The wrist gearbox of a robot sits upright in the end of its tubular forearm and needs a firm seat there.

- The tube is 110 mm wide inside with a 5 mm floor. The seat stands on that floor.
- Gearbox flange: 110 × 96, 10 thick, with M6 × 20 screws at ±48 along the tube and ±38 across, from the wrist axis.
- Gearbox body below the flange: 80 mm diameter, a centring fit. It goes down through seat and floor.
- The floor has 8 mm holes under the screws.
- Peak torque is 260 N m. A bag hanging off centre adds 150 N m of tilting.
- The wrist axis must stand true to the forearm.
- 60 a year.

The tube's 5 mm floor is too thin for the screws, which reach 10 mm below the flange, and welding warps it. So I weld in a thick S235 plate and machine it afterwards.

It is laser-cut from 15 mm plate, 120 × 96 mm. That leaves 7 mm on each side of the tube for the weld. Once the forearm is welded, the top is faced to 14 mm and the 80 mm bore is cut with a lead-in, so the wrist axis is true whatever the weld did.

Four M6 threads go right through, tapped from below by way of the floor's holes. Peak torque loads each screw with 260 / 0.061 / 4 = 1.1 kN across, and tilting pulls with about 1 kN. Clamping friction and the M6 size cover both.

The model, in OpenSCAD:

```openscad
// Wrist seat.

$fn = 192;

LEAD_IN = 0.5;
WRIST_SEAT_L = 120;
WRIST_SEAT_W = 96;
WRIST_SEAT_T = 14;
WRIST_SPIGOT = 80;
WRIST_BOLTS = [for (x = [-48, 48], y = [-38, 38]) [x, y]];
eps = 0.01;

// Through holes into a face at a height.
module holes(diameter, points, face, depth) {
    for (p = points)
        translate([p[0], p[1], face - depth - eps])
            cylinder(d = diameter, h = depth + 2 * eps);
}

// A round seat with a lead-in at its mouth.
module seat(diameter, face, depth) {
    r = diameter / 2;
    translate([0, 0, face])
        rotate_extrude()
            polygon([
                [0, -depth - eps],
                [r, -depth - eps],
                [r, -LEAD_IN],
                [r + LEAD_IN + eps, eps],
                [0, eps]
            ]);
}

module plate() {
    difference() {
        linear_extrude(WRIST_SEAT_T)
            offset(r = 5) offset(delta = -5)
                square([WRIST_SEAT_L, WRIST_SEAT_W], center = true);
        seat(WRIST_SPIGOT, WRIST_SEAT_T, WRIST_SEAT_T);
        holes(6, WRIST_BOLTS, WRIST_SEAT_T, WRIST_SEAT_T);
    }
}

plate();
```
